A small camera drone needs a lid over its upper electronics. Thrust passes through the frame below, so the lid only takes handling. 300,000 a year.

Datum: centre plane x = 0, y toward the tail, z up.

- It sits on the frame's edge at z 87.3, which climbs 8° ahead of y -56. Half widths there: 37.3 at y -22, 31.8 at y 52, 34 at y 65.
- That edge ends at y 70. Aft of it the battery slides out under the lid, its top at z 86. Above z 77 the battery is 47 mm wide.
- Screws of 1.7 mm rise through the frame at (±29.5, -59) and (±31.5, 18). One more enters from each side at y 66, z 84.5.
- A separate nose piece meets it along y -78 between x ±17, and from there along lines to (±40, -59.5).
- Two fisheye cameras, 11.4 mm across with 8 mm barrels, sit at (±29.3, 78.4, 90.5). They face 45° between sideways and aft, 20° up. An aluminium bracket glued across their backs, up to z 91.1, holds them to each other.
- An antenna 25 mm square, centred at y -10, reaches z 96.5.
- Folded propellers need 7 mm clear round the lines x ±35.4, z 101, from y -9 to 5.
- A flat-edged top panel, 31.5 mm wide, starts at y 2.75.

The lid has to be light and seat two cameras, so I mould it in PC-ABS with 1.2 mm walls. Walls that thin give when handled, so the bracket, not the lid, fixes the cameras' angle to each other. The mould parts on the seam with the frame. Slides from the tail form the camera seats, and pins from the sides form the side screws' holes.

Each camera rests in a conical seat, which centres its bezel, inside a raised rim 14 mm across. The wall is thickened behind the seat. The rims hang 4.3 mm below the seam, to z 83, which they can because the frame's edge ends ahead of them and the battery passes between them: up to its top they stay outside x ±24.

The four lower screws enter bosses 3.6 mm wide that run out into the side wall. At y 66 a tab hangs below the seam on each side, because a screw from the side needs something to enter at z 84.5.

A scallop in each shoulder, up to 9.6 mm in radius, leaves the folded propeller its room. The top panel lies in a recess 32 mm wide and 1.1 mm deep, with 0.25 mm to spare at each edge, on a ledge 3 mm wide at the sides and front. Inside that ledge the shell is open over 26 x 65 mm.

The part in FreeCAD (millimetres):

```python
"""Upper shell."""

import math
import FreeCAD as App
import Part
from FreeCAD import Vector

WALL = 1.2
GAP = 0.1
PILOT_D = 1.35
CANOPY = [(-85.5, 19, 18, 86, 15, 87, 10, 87, 87.5), (-84.3, 23, 21.5, 92.5, 17.5, 96, 12, 95.5, 96), (-81.5, 28.3, 26.6, 95.5, 21.5, 101, 16, 99.5, 100),
          (-76, 33.6, 31.6, 98, 26, 104, 19, 102, 102.8), (-64, 35.3, 34.3, 99.5, 29, 106.3, 19, 104.2, 105.1), (-45, 36.8, 35.8, 100.5, 30, 107.5, 20, 105.2, 106.1),
          (-22, 37.3, 36.3, 100, 30, 106.5, 21, 104.2, 105), (-4, 36.5, 35.8, 95, 28, 101.5, 21, 103, 103.8), (15, 34.8, 34.3, 92, 27, 97.5, 20.5, 101.4, 102.5),
          (41, 32.1, 31.7, 91, 25.5, 95.5, 18.5, 99.5, 100.5), (52, 31.8, 31.3, 93.5, 26.5, 99, 18, 98, 99.4), (65, 34, 33.3, 94.5, 27, 100.5, 17.5, 96, 97.5),
          (75, 34.6, 33.8, 94, 27, 101, 17.5, 93.7, 95), (81, 28.5, 27.8, 92, 23.5, 97, 17, 91.5, 92.8), (87, 22, 21.3, 88.5, 19.3, 90.2, 15.5, 89.4, 90.2)]
SEAM_Z, SEAM_KINK_Y, SEAM_RISE = 87.3, -56, 8  # the seam climbs toward the nose
PANEL, PANEL_T = (16, 2.5, 7), 1.1  # half width, front edge, corner radius
NOSE_SEAM = [(17, -78), (40, -59.5)]
SCALLOP = [(-21.5, 34.5, 104.5, 0.8), (-16, 35, 103.5, 5), (-9, 35.5, 101.5, 8.6), (-2, 35.5, 100.5, 9.6), (5, 35, 101.5, 8), (12, 34, 104, 4.5)]  # y, axis (x, z), radius
WAIST = [(28, 58.5, 147.7, 60), (37, 57.7, 145.8, 60), (44, 57.4, 145.1, 60), (48, 57.6, 145.5, 60), (51, 58.8, 147.7, 60), (53.5, 60.8, 151.4, 60)]
REAR_EYE = ((29.3, 78.4, 90.5), 45, 20)  # place, bearing from +x, elevation
EYE_D, EYE_BARREL_D, EYE_SEAT, EAR_D, EAR_DEPTH = 11.4, 8, 1.6, 14, 4.4
SHELL_SCREWS = [(29.5, -59), (31.5, 18)]
SIDE_SCREW = (31, 66, 84.5)

ORIGIN, X, Y, Z = Vector(0, 0, 0), Vector(1, 0, 0), Vector(0, 1, 0), Vector(0, 0, 1)


def tan(degrees):
    return math.tan(math.radians(degrees))


def box(x0, x1, y0, y1, z0, z1):
    return Part.makeBox(x1 - x0, y1 - y0, z1 - z0, Vector(x0, y0, z0))


def pilot(x, y, mouth, floor):
    """The cored hole for a thread-forming screw."""
    r, h = (PILOT_D + 0.06) / 2, floor - mouth + 1
    return Part.makeCone(r, r - h * tan(0.6), h, Vector(x, y, mouth - 1))


def turned(profile, start=0):
    """The profile (radius, z, corner radius) revolved about z, from the bearing start."""
    face = Part.Face(outline(profile)).rotated(ORIGIN, X, 90)
    return face.revolve(ORIGIN, Z, 360).rotated(ORIGIN, Z, start)


def mitres(points):
    """For each corner of a polygon, the step that moves both its sides inward by 1."""
    sides = list(zip(points, points[1:] + points[:1]))
    turn = math.copysign(1, sum(a.x * b.y - b.x * a.y for a, b in sides))
    inward = [Vector(a.y - b.y, b.x - a.x, 0).normalize() * turn for a, b in sides]
    return [(a + b) * (1 / (1 + a.dot(b))) for a, b in zip(inward[-1:] + inward, inward)]


def outline(corners, z=0, inset=0):
    """A closed wire through corners (x, y, radius), moved inward by inset."""
    points = [Vector(c[0], c[1], z) for c in corners]
    points = [p + step * inset for p, step in zip(points, mitres(points))]
    ends = []
    for c, before, p, after, step in zip(corners, points[-1:] + points, points, points[1:] + points[:1], mitres(points)):
        u, v = (before - p).normalize(), (after - p).normalize()
        half, middle = u.getAngle(v) / 2, (u + v).normalize()
        r = max(c[2] - inset * math.copysign(1, middle.dot(step)), 0.3) if len(c) > 2 and c[2] else 0
        r = min(r, 0.49 * math.tan(half) * min((before - p).Length, (after - p).Length))
        ends.append((p + u * (r / math.tan(half)), p + middle * (r / math.sin(half) - r), p + v * (r / math.tan(half)), r))
    edges = []
    for (a, m, b, r), following in zip(ends, ends[1:] + ends[:1]):
        if r:
            edges.append(Part.Arc(a, m, b).toShape())
        edges.append(Part.makeLine(b, following[0]))
    return Part.Wire(edges)


def prism(corners, z0, z1, taper=0, inset=0):
    """The outline at z0 drawn to z1, narrowing by the draft angle taper."""
    if not taper:
        return Part.Face(outline(corners, z0, inset)).extrude(Vector(0, 0, z1 - z0))
    return Part.makeLoft([outline(corners, z0, inset), outline(corners, z1, inset + abs(z1 - z0) * tan(taper))], True, True)


def oblong(x0, x1, y0, y1, r=0):
    return [(x0, y0, r), (x1, y0, r), (x1, y1, r), (x0, y1, r)]


def centred(x, y, w, h, r=0):
    return oblong(x - w / 2, x + w / 2, y - h / 2, y + h / 2, r)


def whole(half):
    """The corners of one side, and those of the other in reverse."""
    return [*half, *[(-c[0], *c[1:]) for c in half[::-1] if c[0]]]


def pairs(places):
    return [(side * x, y) for x, y in places for side in (1, -1)]


def both(*shapes):
    return [copy for shape in shapes for copy in (shape, shape.mirror(ORIGIN, X))]


def even(rows, count):
    """Rows at even steps, on curves that pass through the given ones without overshooting."""
    steps = [math.hypot(b[0] - a[0], max(abs(v - u) for u, v in zip(a[1:], b[1:]))) for a, b in zip(rows, rows[1:])]
    rates = [[(v - u) / h for u, v in zip(a, b)] for a, b, h in zip(rows, rows[1:], steps)]
    slopes = [rates[0], *([2 * p * q / (p + q) if p * q > 0 else 0 for p, q in zip(a, b)] for a, b in zip(rates, rates[1:])), rates[-1]]
    out = []
    for i in range(count):
        s, k = i * sum(steps) / (count - 1), 0
        while k < len(steps) - 1 and s > steps[k]:
            s, k = s - steps[k], k + 1
        t, h = s / steps[k], steps[k]
        out.append([(1 + 2 * t) * (1 - t) ** 2 * a + t * (1 - t) ** 2 * h * p + t * t * (3 - 2 * t) * b + t * t * (t - 1) * h * q for a, b, p, q in zip(rows[k], rows[k + 1], slopes[k], slopes[k + 1])])
    return out


def flowing(points, blends):
    """One smooth curve inside a polygon from its first corner to its last; a corner is blended over so many mm, or fully if None."""
    poles = [points[0]]
    for before, p, after, blend in zip(points, points[1:], points[2:], blends[1:]):
        near = [p + (q - p) * min(2 * blend / (q - p).Length, 0.46) for q in (before, after)] if blend else []
        poles += near[:1] + [p] + near[1:]
    poles.append(points[-1])
    knots = [float(i) for i in range(len(poles) - 1)]
    curve = Part.BSplineCurve()
    curve.buildFromPolesMultsKnots(poles, [3] + [1] * (len(knots) - 2) + [3], knots, False, 2)
    return curve.toShape()


def skin(rows, section, count, wall=0.0):
    """A smooth solid through rows along y. section(row) gives corners (x, z, blend); wall moves the skin inward."""
    rows = even(rows, count)
    corners = [section(*row) for row in rows]
    points = [[Vector(c[0], c[1], 0) for c in ring] for ring in corners]
    wires = []
    for k, row in enumerate(rows):
        a, b = max(k - 1, 0), min(k + 1, count - 1)
        steps = mitres(points[k])
        slopes = [-(q - p).dot(Vector(step).normalize()) / (rows[b][0] - rows[a][0]) for p, q, step in zip(points[a], points[b], steps)]
        mean = sum(slopes) / len(slopes)
        shift = wall * mean / math.hypot(1, mean)
        if k == 0:
            shift = wall
        elif k == count - 1:
            shift = -wall
        moved = [p + step * (wall * math.hypot(1, m) - m * shift) for p, step, m in zip(points[k], steps, slopes)]
        moved = [Vector(p.x, row[0] + shift, p.y) for p in moved]
        blends = [c[2] and max(c[2] - 0.3 * wall, 0.3) for c in corners[k]]
        wires.append(Part.Wire([flowing(moved, blends), Part.makeLine(moved[-1], moved[0])]))
    return Part.makeLoft(wires, True, False, False, 8)


def facing(at, bearing, elevation):
    return App.Placement(Vector(*at), App.Rotation(Z, bearing) * App.Rotation(Y, 90 - elevation))


def placed(shape, placement):
    return shape.transformed(placement.toMatrix())


(EYE_X, EYE_Y, EYE_Z), BEARING, ELEVATION = REAR_EYE
EYES = (facing((EYE_X, EYE_Y, EYE_Z), BEARING, ELEVATION), facing((-EYE_X, EYE_Y, EYE_Z), 180 - BEARING, ELEVATION))


def seam_z(y):
    return SEAM_Z + max(SEAM_KINK_Y - y, 0) * tan(SEAM_RISE)


def above_seam(lift=0.0):
    corners = [(-200, seam_z(-200) + lift), (SEAM_KINK_Y, SEAM_Z + lift), (200, SEAM_Z + lift), (200, 200), (-200, 200)]
    profile = Part.makePolygon([Vector(-200, y, z) for y, z in corners + corners[:1]])
    return Part.Face(profile).extrude(Vector(400, 0, 0))


def canopy(wall=0.0):
    def section(y, w, x1, z1, xc, zc, xv, zv, crown):
        return whole([(w + 0.6, 78, None), (x1, z1, 2), (xc, zc, 2), (xv, zv, 0.8), (xv / 2, crown, None)])
    return skin(CANOPY, section, 30, wall)


def ear(eye):
    """The raised rim round a fisheye; its skirt runs down to the seam."""
    r, flare = EAR_D / 2, 1
    skirt = Part.makeLoft([outline([(0.2, -w), (12, -w - 0.3), (12, w + 0.3), (0.2, w)], z) for w, z in ((r + flare - 0.15, -EAR_DEPTH + 0.1), (r - 0.25, -0.15))], True, True)
    rim = turned([(0, -EAR_DEPTH), (r + flare, -EAR_DEPTH), (r, 0, 0.4), (0, 0)], 180)  # starts inside the canopy
    return placed(rim, eye), placed(skirt, eye)


def eye_pad(eye):
    """The wall that carries a fisheye's seat."""
    return placed(box(-14, 14, -EAR_D / 2, EAR_D / 2, -EYE_SEAT - 0.3, 9), eye)


def eye_hole():
    """The room behind a fisheye module, and its conical seat with the view in front of it."""
    r, barrel = EYE_D / 2 + 0.3, EYE_BARREL_D / 2 + GAP
    seat = turned([(0, -EYE_SEAT - 0.5), (barrel, -EYE_SEAT - 0.5), (barrel, -EYE_SEAT), (r, -0.05), (r + 5, 2), (r + 5, 9), (0, 9)])
    return [prism([(-barrel - 0.3, -barrel - 0.2, barrel), (14, -barrel - 0.8), (14, barrel + 0.8), (-barrel - 0.3, barrel + 0.2, barrel)], -EYE_SEAT - 0.1, -8), seat]


def nose_side():
    return prism(whole([(*NOSE_SEAM[0], 8), NOSE_SEAM[1], (NOSE_SEAM[1][0], -100)]), 84, 120)


def panel_plan(inset=0.0):
    return prism(whole([(PANEL[0], PANEL[1], PANEL[2]), (PANEL[0], 120)]), 70, 120, inset=inset)


def hollows(grow=0.0):
    """On each shoulder: the scallop in which the folded propeller's trailing edge lies, and the dished waist that ends in a crease."""
    lofts = []
    for rows in (SCALLOP, WAIST):
        wires = []
        for y, x, z, r in rows:
            circle = Part.Circle(Vector(x, y, z), Y, r + grow)
            circle.XAxis = Vector(1, 0, 1)
            wires.append(Part.Wire([circle.toShape()]))
        lofts.append(Part.makeLoft(wires, True, False, False, 8))
    return lofts


def side_tab():
    """The upper shell's tab that a side screw goes into."""
    return prism(centred(SIDE_SCREW[0] - 3.3, SIDE_SCREW[1], 3.4, 4.2, 0.8), SIDE_SCREW[2] - 2.1, 110, -0.6)


def shell_bosses():
    ribs = [prism(oblong(x - 1.8, 40, y - 1.8, y + 1.8, 1.75), SEAM_Z - 0.5, 112, -0.6) for x, y in SHELL_SCREWS]
    return both(*ribs, prism(oblong(SIDE_SCREW[0] - 3, 40, SIDE_SCREW[1] - 0.6, SIDE_SCREW[1] + 0.6), SEAM_Z - 0.5, 112, -0.6))


shell = canopy().common(above_seam())
shell = shell.cut(both(*hollows()))
ears = []
for eye in EYES:
    rim, skirt = ear(eye)
    ears.append(rim.fuse(skirt.common(above_seam(0.1))))
shell = shell.fuse(ears)

ledge = panel_plan(-1.5).common(box(-30, 30, -10, 84, 0, 120)).cut(canopy(PANEL_T + WALL))
room = canopy(WALL).cut(ledge).cut(both(*hollows(WALL)))
room = room.cut(shell_bosses() + [eye_pad(eye) for eye in EYES])
shell = shell.cut(room)

# the side tabs end inside the wall
shell = shell.fuse(both(side_tab().common(canopy(WALL / 2))))

shell = shell.cut(nose_side())
shell = shell.cut(panel_plan().cut(canopy(PANEL_T)))
shell = shell.cut([prism(centred(0, 38, 2 * PANEL[0] - 6, 65, 5), 70, 120), box(-PANEL[0], PANEL[0], 84, 100, 70, 120)])
for eye in EYES:
    for hole in eye_hole():
        shell = shell.cut(placed(hole, eye))
shell = shell.cut(both(Part.makeCylinder(PILOT_D / 2, 6, Vector(*SIDE_SCREW), Vector(-1, 0, 0))))
shell = shell.cut([pilot(x, y, SEAM_Z, SEAM_Z + 5.2) for x, y in pairs(SHELL_SCREWS)])

result = shell.removeSplitter()
Part.show(result)
```
